A prosthetic hand turns by hand on its wrist plug, and this part keeps the two from pulling apart. We build 100 a year, one in each.

Take the plug's end face as z = 0, with z into the hand. The hand's spigot is 18.95 mm across and ends at z = 1.95. It has four M2 threads on a 14 mm circle, for countersunk screws. It turns in a steel ring with a 19 mm bore, which opens at z = 2 into a recess 22 mm across that runs out to the end face. Nothing may stand out past z = 0. An electrical connector sits in the spigot: its 9.9 mm body must be held in, while its 8.4 mm nose comes through.

The worst load is a 25 kg bag, 245 N, pulling 44 mm off the axis. Six detent springs between the hand and the plug also push them apart, with 155 N in all. One side then takes about 700 N. The wrist is greased but gets sweat and dust.

The part is a thrust washer that turns with the spigot and slides on the steel shoulder at z = 2. Phosphor bronze runs well on steel with grease and doesn't rust, so no separate bearing ring is needed. It is turned and parted from bar, and the running face is finished in a second set-up.

The outside is 21.7 mm, which leaves 0.15 mm a side in the recess. It overlaps the 19 mm bore by 1.35 mm all round, a bearing area of π/4 × (21.7² − 19²) = 86 mm². If a third of that takes the 700 N, the pressure is about 24 MPa.

A thickness of 1.8 mm keeps the outer face 0.15 mm inside the plug's end, and the spigot's length leaves 0.05 mm of running play. The 8.5 mm hole passes the connector's nose and catches its body. Four countersinks bring the screw heads flush. The off-axis pull pries on the nearest screws, so that joint should be proof-loaded.

CAD program (build123d, mm):

```python
"""Wrist retainer. Here z = 0 is its outer face, which lies 0.15 mm inside the plug's end; z runs into the hand."""

import math
from collections import namedtuple
from build123d import *

RETAINER_D = 21.7
RETAINER_T = 1.8
RETAINER_SCREW_R = 7
RETAINER_SCREWS = 4
COAX_NOSE = 8.5
CLEARANCE = {1.6: 1.8, 2: 2.2, 2.5: 2.7, 3: 3.2}
SUNK_HEAD = {1.6: (3, 0.15), 2: (4.48, 0), 2.5: (5.6, 0), 3: (6.72, 0)}  # diameter, and height of its round edge
Z = Vector(0, 0, 1)
CUT = Mode.SUBTRACT


def polar(r, angle, centre=(0, 0)):
    return centre[0] + r * math.cos(math.radians(angle)), centre[1] + r * math.sin(math.radians(angle))


def path(points, closed=True):
    """Lines through (u, v) or (u, v, corner radius)."""
    spots, corners = [Vector(p[0], p[1]) for p in points], []
    for k, (p, spot) in enumerate(zip(points, spots)):
        if len(p) < 3 or not p[2]:
            corners.append([spot])
            continue
        back, on = (spots[k - 1] - spot).normalized(), (spots[(k + 1) % len(spots)] - spot).normalized()
        half = math.radians(back.get_angle(on)) / 2
        corners.append(
            [
                spot + back * (p[2] / math.tan(half)), spot + (back + on).normalized() * (p[2] / math.sin(half) - p[2]),
                spot + on * (p[2] / math.tan(half))
            ]
        )
    edges = []
    for k, corner in enumerate(corners):
        if len(corner) == 3:
            edges.append(Edge.make_three_point_arc(*corner))
        following = corners[(k + 1) % len(corners)][0]
        if (closed or k < len(corners) - 1) and (following - corner[-1]).length > 1e-5:
            edges.append(Edge.make_line(corner[-1], following))
    return Wire(edges)


def sketch(plane, points):
    """A closed outline on a plane, facing the way the plane does."""
    face = Face(points if isinstance(points, Wire) else path(points))
    return plane * (face if face.normal_at().Z > 0 else -face)


Hole = namedtuple("Hole", "at along d depth ream tap thread sink pitch", defaults=(False, 0, 0, 0, 0))


def sunk(at, along, m, depth, above=0, under=0):
    """The clearance hole of a countersunk screw; its cone may start above the face, to clear a fillet, and the head lie under the face."""
    return Hole(Vector(at) - along * above, along, CLEARANCE[m], depth + above, sink=round(SUNK_HEAD[m][0] + 2 * (SUNK_HEAD[m][1] + above + under), 2))


def drill(holes):
    """Cuts these holes in the piece that is being built, each with the drill's point."""
    for h in holes:
        r = h.d / 2
        mouth = [
            (h.sink / 2, -0.2), (h.sink / 2, 0), (r, h.sink / 2 - r)
        ] if h.sink else [(h.tap / 2, -0.2), (h.tap / 2, h.thread), (r, h.thread)] if h.tap else [(r, -0.2)]
        axial = Plane(h.at, z_dir=h.along)
        revolve(
            sketch(Plane(h.at, axial.x_dir, -axial.y_dir), [(0, -0.2), *mouth, (r, h.depth), (0, h.depth + 0.6 * r)]), Axis(h.at, h.along), mode=CUT
        )


def turn(points, mode=Mode.ADD):
    """Revolves a half section in (radius, z) about Z."""
    revolve(sketch(Plane.XZ, points), Axis.Z, mode=mode)


RETAINER_SPOTS = [polar(RETAINER_SCREW_R, 360 * (k + 0.5) / RETAINER_SCREWS) for k in range(RETAINER_SCREWS)]
RETAINER_HOLES = [sunk((x, y, 0), Z, 2, RETAINER_T + 0.5) for x, y in RETAINER_SPOTS]

with BuildPart() as retainer:
    turn([(COAX_NOSE / 2, 0), (RETAINER_D / 2 - 0.2, 0), (RETAINER_D / 2, 0.2), (RETAINER_D / 2, RETAINER_T), (COAX_NOSE / 2, RETAINER_T)])
    drill(RETAINER_HOLES)

result = retainer.part
```
